Bolted to the outside of an explosion-proof hull, this piece holds a track sprocket's shaft, so that the track's pull (3.7 kN, 100 mm out from the wall) does not reach the reducer inside. Measured outward from the wall's outer face, the 12 mm wall has an 80 mm hole and six 11 mm holes on a 120 mm circle, in line with M10 threads in the reducer behind it, which needs centring in its recess of 75 mm from −12 to −18; two bearings of 35 × 72 × 17 start at 17 and 50; and a seal cover bored 102 for 4 mm, with four M5 screws on an 89 mm circle, sits at 67. Between the reducer and the bearings the 34.8 mm shaft must run in a flame gap at least 25 mm long, no water may enter, and 400 are needed a year.

Everything here is round and must share one axis, so the carrier is turned from an S235 slug, with both bearing seats cut in one chucking.

The pull loads the outer bearing with 3.7 × 74.5 / 33 = 8.4 kN and the inner with 4.7 kN the other way. The wall around them is about 15 mm thick, which also leaves metal for the cover's M5 threads.

The nose passes through the wall and ends in a close 75 mm fit, which centres the reducer. Its bore is 35 for 30 mm, so the flame gap is 0.1 mm a side and longer than asked.

The flange is 150 across and 14 thick, and its six screws reach through the wall into the reducer. An O-ring groove, 136 to 144 mm, lies outside these screws, so sealing washers go under their heads. A recess in the outer end takes a second O-ring under the cover.

The part in CadQuery (millimetres):

```python
"""Bearing carrier. Keeps the track's pull off the reducer. Its first 30 mm of bore are the shaft's flame path.
z runs outward from the hull's centre plane, and the wall's outer face lies at z = 245"""

import cadquery as cq

EDGE = 0.5  # lead-in chamfer
SLIP = 0.04
N7 = 0.02  # a bearing's seat is so much under its ring
PITCH = {3: 0.5, 4: 0.7, 5: 0.8, 6: 1, 8: 1.25, 10: 1.5, 12: 1.75, 16: 2}
B6207 = (35, 72, 17)
HULL_OUT = 245
WALL_T = 12
WALL_IN = HULL_OUT - WALL_T
DRIVE_BEARINGS_OUT = (262, 295)
CARRIER_END_OUT = 312
COVER_FIT = 0.16
CARRIER_SPIGOT, CARRIER_FLANGE_T, CARRIER_PCD, CARRIER_D, COVER_PCD = 80, 14, 120, 102, 89
CARRIER_FLANGE_D = 150
CARRIER_GROOVE = (136, 144)
REDUCER_PILOT = (75, 5)  # the bearing carrier reaches through the wall and centres the reducer
RING_SEAT = (87, 2)


def tapped(d, depth):
    """Blind thread, with the core hole two pitches deeper and the drill's point."""
    core, floor = round(d - PITCH[d], 1) / 2, depth + 2 * PITCH[d]
    return (
        cq.Workplane("XZ")
        .polyline([(0, 0), (d / 2, 0), (d / 2, -depth), (core, -depth), (core, -floor), (0, -floor - 0.6 * core)])
        .close()
        .revolve(360, (0, 0, 0), (0, 1, 0))
    )


def carrier_blank():
    bore, seat, _ = B6207
    start = WALL_IN - REDUCER_PILOT[1]
    flange_top = HULL_OUT + CARRIER_FLANGE_T
    pilot_r = (REDUCER_PILOT[0] - SLIP) / 2
    spigot_r = (CARRIER_SPIGOT - 0.3) / 2
    flange_r = CARRIER_FLANGE_D / 2
    body_r = (CARRIER_D - COVER_FIT) / 2
    bore_r, shoulder_r = bore / 2, 62 / 2
    seat_r, mouth_r = (seat - N7) / 2, (seat + 7) / 2
    bore_end, seat_start = WALL_IN + 25, DRIVE_BEARINGS_OUT[0]
    seat_end = CARRIER_END_OUT - RING_SEAT[1]

    outside = [
        (pilot_r - EDGE, start),
        (pilot_r, start + EDGE),
        (pilot_r, WALL_IN + 1),
        (spigot_r - EDGE, WALL_IN + 1),
        (spigot_r, WALL_IN + 1 + EDGE),
        (spigot_r, HULL_OUT),
        (flange_r - EDGE, HULL_OUT),
        (flange_r, HULL_OUT + EDGE),
        (flange_r, flange_top - EDGE),
        (flange_r - EDGE, flange_top),
        (body_r, flange_top),
        (body_r, CARRIER_END_OUT - EDGE),
        (body_r - EDGE, CARRIER_END_OUT),
    ]
    inside = [
        (bore_r + EDGE, start),
        (bore_r, start + EDGE),
        (bore_r, bore_end - EDGE),
        (bore_r + EDGE, bore_end),
        (shoulder_r, bore_end),
        (shoulder_r, seat_start - EDGE),
        (shoulder_r + EDGE, seat_start),
        (seat_r, seat_start),
        (seat_r, seat_end - EDGE),
        (seat_r + EDGE, seat_end),
        (mouth_r, seat_end),
        (mouth_r, CARRIER_END_OUT - EDGE),
        (mouth_r + EDGE, CARRIER_END_OUT),
    ]
    return cq.Workplane("XZ").polyline(outside + inside[::-1]).close().revolve(360, (0, 0, 0), (0, 1, 0))


groove = (
    cq.Workplane("XY", origin=(0, 0, HULL_OUT))
    .circle(CARRIER_GROOVE[1] / 2)
    .circle(CARRIER_GROOVE[0] / 2)
    .extrude(RING_SEAT[1])
)
flange_holes = (
    cq.Workplane("XY", origin=(0, 0, HULL_OUT))
    .polarArray(CARRIER_PCD / 2, 0, 360, 6)
    .circle(11 / 2)
    .extrude(CARRIER_FLANGE_T)
)
thread = tapped(5, 9).val()
cover_threads = (
    cq.Workplane("XY", origin=(0, 0, CARRIER_END_OUT))
    .polarArray(COVER_PCD / 2, 45, 360, 4)
    .eachpoint(lambda loc: thread.moved(loc))
)

result = carrier_blank().cut(groove).cut(flange_holes).cut(cover_threads)
```
